Sliding rods work in pairs in the telescopic spokes of a robot's wheel. We need 320 a year.

From the wheel's axis outward: the hub's core ends at 13.5 mm. A printed plastic sleeve guides the rods in 4.3 mm bores from 16 to 96.5 mm. The wheel's foot takes their outer ends in sockets of 4.1 mm, whose floor lies 5 mm inside the tread surface. That surface moves between 112.5 and 177.5 mm. A 1.5 mm pin crosses each end of a pair: the outer one locks the rods in the foot, 10.2 mm inside the tread surface, and the inner one ends the stroke.

A foot presses with up to 20 N, as much as 83 mm outboard of the pair at full stroke and 104 mm on the smallest wheel, and scrubs sideways with 10 N in a turn. Springs of only a few newtons per spoke push the rods out, so friction in the sleeve should stay at 0.12 or less, dry. As much rod as possible must remain guided at full stroke.

Guidance at full stroke depends on length, and length is limited by the smallest wheel. There the rod's top is at 107.5 mm and the hub's core at 13.5 mm, so 94 mm is the most that fits. I take 93 mm. At full stroke 17 mm is still in the sleeve.

At the sleeve's mouth the loads add up to 20 N × 83 mm + 10 N × 81 mm = 2,470 N mm, shared by two rods: 1,235 N mm each. In a 4 mm rod that makes 1,235 / 6.28 = 197 MPa, less than half of what 7075-T6 bears. On the smallest wheel the loads make less: 20 N × 104 mm + 10 N × 16 mm = 2,240 N mm for the pair.

The sliding surface matters more. The rods are hard anodised all over and then get a dry PTFE film, for a friction of 0.12 at most. A load 83 mm outboard still locks them from 17 / (2 × 83) = 0.10, so a spoke may stick there. The film dries in air, so no baking softens the alloy.

Drawn bar is faced and chamfered by 0.4 mm, then drilled through with 1.6 mm holes, 5.2 mm from each end. The two ends are alike, so a rod can't be fitted the wrong way round.

CAD program (build123d, mm):

```python
"""Spoke rod. z runs outward from its inner end, which is 14.5 mm from the wheel's axis on the smallest wheel."""

import math
from build123d import *

SNUG = 0.1
LEAD_IN = 0.3
ROD_D = 4
ROD_L = 93
ROD_CHAMFER = 0.4
STOP_D = 1.5
STOP_AT = 5.2


def at_x(x):
    return Plane.YZ.offset(x)


def turned(*profile):
    """A (radius, z) profile revolved about z."""
    with BuildPart() as part:
        with BuildSketch(Plane.XZ):
            Polygon(*profile, align=None)
        revolve(axis=Axis.Z)
    return part.part


def holes(plane, spots, d, depth, lead=LEAD_IN):
    """Holes with a chamfered mouth, into the plane; a negative depth goes along its normal."""
    mouth = [(d / 2 + lead, 0), (d / 2, -math.copysign(lead, depth))] if lead else [(d / 2, 0)]
    drill = turned((0, 0), *mouth, (d / 2, -depth), (0, -depth))
    add([plane * Pos(*spot) * drill for spot in spots], mode=Mode.SUBTRACT)


def bosses(plane, spots, d, height):
    with BuildSketch(plane) as sketch:
        with Locations(*spots):
            Circle(d / 2)
    extrude(sketch.sketch, amount=height)


CENTRE = [(0, 0)]

with BuildPart() as rod:
    bosses(Plane.XY, CENTRE, ROD_D, ROD_L)
    chamfer(rod.edges().filter_by(GeomType.CIRCLE), ROD_CHAMFER)
    holes(at_x(ROD_D), [(0, STOP_AT), (0, ROD_L - STOP_AT)], STOP_D + SNUG, 2 * ROD_D, lead=0)

result = rod.part
```
